- One of two pivots on which a robot's spring balancer swings, about 19° in all.
- Datum: the outer face of a fixed iron cheek, machined flat over 112 mm.
- The cheek has a 45 mm bore, 56 mm long, and six M8 threads on a 76 mm circle in its outer face.
- After a 2 mm gap comes the balancer's dry-running bush: 45 mm bore, 20 mm long, in a blind hole that ends 80 mm from the datum.
- The balancer is lowered between its two cheeks before the pivots are fitted.
- Load: up to 20 kN across each pivot, always present in service.
- The pivot must neither turn in the cheek nor work its way out.
- Dusty hall; 80 pieces a year.

Since the balancer is already between the cheeks, the pin must enter from outside. I turn it in one piece with a cap, 100 mm across and 12 mm thick. Six screws through the cap stop it turning and keep it in.

The shank is 44.94 mm in diameter, which gives 0.06 mm clearance in the bore. It is 79.7 mm long. That passes right through the bush and stops 0.3 mm short of the blind hole's floor when the balancer is midway between its cheeks. If it stands nearer, the tip meets the floor first and pushes the balancer over as the screws draw the cap down. The two pins leave it only 0.6 mm of end play in all, so I hold the shank's length to +0/-0.2 mm: a longer one could keep the cap off its seat.

The load acts in the middle of the bush, 12 mm from the cheek: 20,000 × 12 / 8,910 = 27 MPa in bending. The bush sees 20,000 / (45 × 20) = 22 MPa. The bore sets the diameter, not strength. I choose 42CrMo4 for a tougher running surface than mild steel. Turning suits the round shape, and a chamfer at the tip helps the pin into the bush. It is blackened against rust.

CAD program (build123d, mm):

```python
"""Trunnion pin."""

import math
from typing import NamedTuple
from build123d import *

Z = Vector(0, 0, 1)
ADD, CUT = Mode.ADD, Mode.SUBTRACT
STOCK = 3  # left on a casting wherever it is machined
LEAD = 0.5  # lead-in chamfer of seats and shaft ends
SLIP = 0.06  # clearance of spigots and pins
PITCH = {3: 0.5, 4: 0.7, 5: 0.8, 6: 1, 8: 1.25, 10: 1.5, 12: 1.75, 16: 2, 20: 2.5, 24: 3, 30: 2}
CLEARANCE = {3: 3.4, 4: 4.5, 5: 5.5, 6: 6.6, 8: 9, 10: 11, 12: 13.5, 16: 17.5, 20: 22, 24: 25}
HEAD = {3: 5.5, 4: 7, 5: 8.5, 6: 10, 8: 13, 10: 16, 12: 18, 16: 24, 20: 30, 24: 44}


def spot(frame, *point):
    """A point of a frame, seen from outside it."""
    return (frame * Pos(Vector(*point))).position


def aim(frame, *way):
    return (spot(frame, *way) - frame.position).normalized()


def polar(r, angle):
    return r * math.cos(math.radians(angle)), r * math.sin(math.radians(angle))


def spots(plane, points):
    return [plane.from_local_coords((u, v, 0)) for u, v in points]


def ring(plane, d, count, angles=(0,)):
    """A bolt circle: the angles, repeated count times round it."""
    return spots(plane, [polar(d / 2, a + 360 * k / count) for k in range(count) for a in angles])


class Holes(NamedTuple):
    """Like holes that open toward out. kind: through, flat, ream, tap or tap through."""
    points: list
    out: Vector
    d: float
    depth: float
    kind: str = "through"


class Seat(NamedTuple):
    """A round recess below a plane. core: the hole that is there before; island: a spigot left standing."""
    plane: Plane
    d: float
    depth: float
    core: float = 0
    island: float = 0
    lead: float = LEAD


class Pad(NamedTuple):
    """An oblong with round corners, milled down to a plane."""
    plane: Plane
    length: float
    width: float
    height: float = STOCK
    corner: float = 11


class Screws(NamedTuple):
    """A screwed joint: points on the face where two pieces meet, and the way to the heads. Screws are class 12.9, set with thread locker."""
    points: list
    way: Vector
    m: int
    grip: float
    length: int
    sink: float = 0

    def at(self, frame):
        frame = frame.location if isinstance(frame, Plane) else frame
        return self._replace(points=[spot(frame, p) for p in self.points], way=aim(frame, self.way))

    def seats(self, above=0):
        return [p + self.way * (self.grip + above) for p in self.points]

    def clear(self):
        sunk = [Holes(self.seats(self.sink), self.way, HEAD[self.m] + 2, self.sink, "flat")] if self.sink else []
        return [*sunk, Holes(self.seats(), self.way, CLEARANCE[self.m], self.grip)]

    def tapped(self, through=0):
        return [Holes(self.points, self.way, self.m, through or self.length - self.grip + 2 * PITCH[self.m], "tap through" if through else "tap")]


LUG_Y = (135, 185, 245, 295)
CHEEK_T = 56  # thickness of the cheek that holds the pin
PIN_D, PIN_CAP, PIN_CAP_T = 45, 100, 12
PIN_SCREWS = Screws(ring(Plane.XY, 76, 6), Z, 8, PIN_CAP_T, 25)


def outline(corners):
    """A face through corners (u, v) or (u, v, radius)."""
    turning = sum(a[0] * b[1] - a[1] * b[0] for a, b in zip(corners, [*corners[1:], corners[0]]))
    with BuildSketch() as sketch:
        Polygon(*[c[:2] for c in (corners if turning > 0 else corners[::-1])], align=None)
        for u, v, r in (c for c in corners if len(c) > 2 and c[2]):
            fillet(sketch.vertices().sort_by_distance((u, v, 0))[0], r)
    return sketch.face()


def oblong(length, width, r=0, u=0, v=0):
    return [(u + i * length / 2, v + j * width / 2, r) for i, j in ((-1, -1), (1, -1), (1, 1), (-1, 1))]


def turned(plane, profile, mode=ADD):
    """A profile of (diameter, z) or (diameter, z, radius), revolved about the plane's normal."""
    half = plane.location * (Plane.XZ * outline([(p[0] / 2, *p[1:]) for p in profile]))
    revolve(half, Axis(plane.origin, plane.z_dir), mode=mode)


def broken(steps, way=-1, edge=LEAD):
    """Steps (diameter, z) of a shaft, or with way = 1 of a bore, with a chamfer at both ends."""
    (d0, z0), (d1, z1) = steps[0], steps[-1]
    return [(d0 + 2 * way * edge, z0), (d0, z0 + edge), *steps[1:-1], (d1, z1 - edge), (d1 + 2 * way * edge, z1)]


def lathe_part(outside, inside=None):
    turned(Plane.XY, outside + (inside or [(0, outside[0][1]), (0, outside[-1][1])])[::-1])


def cutter(plane, d, depth):
    return Solid.make_cylinder(d / 2, depth + 0.5, plane.offset(-depth))


def chips(c):
    """The solids that a hole pattern, seat, pad or groove takes away."""
    if isinstance(c, Holes):
        mouths = [Plane(p, z_dir=c.out) for p in c.points]
        if c.kind != "tap":
            return [cutter(mouth, c.d, c.depth + 0.5 * ("through" in c.kind)) for mouth in mouths]
        hole = cutter(Plane.XY, c.d, c.depth).fuse(cutter(Plane.XY, c.d - PITCH[c.d], c.depth + 2 * PITCH[c.d]))  # the core hole goes deeper
        return [mouth * hole for mouth in mouths]
    if isinstance(c, Seat):
        rim = [(c.d, -c.lead), (c.d + 2 * c.lead + 1, 0.5)] if c.lead else [(c.d, 0.5)]
        middle = [(c.island - 2 * LEAD - 1, 0.5), (c.island, -LEAD)] if c.island else [(0, 0.5)]
        half = Plane.XZ * outline([(d / 2, z) for d, z in [(c.island, -c.depth), (c.d, -c.depth), *rim, *middle]])
        return [c.plane * Solid.revolve(half, 360, Axis.Z)]
    if isinstance(c, Pad):
        return [c.plane * Solid.extrude(outline(oblong(c.length, c.width, min(c.corner, c.width / 2 - 0.01))), Z * (c.height + 0.5))]
    return [c.plane * Solid.revolve(Plane.XZ * outline([(c.root / 2, -c.width), (c.d / 2, -c.width), (c.d / 2, 0), (c.root / 2, 0)]), 360, Axis.Z)]


def machine(cuts):
    if cuts:
        add([solid for c in cuts for solid in chips(c)], mode=CUT)


TRUNNION_BUSH = 20
TRUNNION_PIN, LUG_PIN_STEPS = (broken([(PIN_D - SLIP, -length), (PIN_D - SLIP, 0), (PIN_CAP, 0), (PIN_CAP, PIN_CAP_T)], edge=1)
                               for length in (CHEEK_T + 2 + TRUNNION_BUSH + 1.7, LUG_Y[3] - LUG_Y[0] - 14))
steps = TRUNNION_PIN

with BuildPart() as part:
    lathe_part(steps)
    machine(PIN_SCREWS.clear())

result = part.part
```
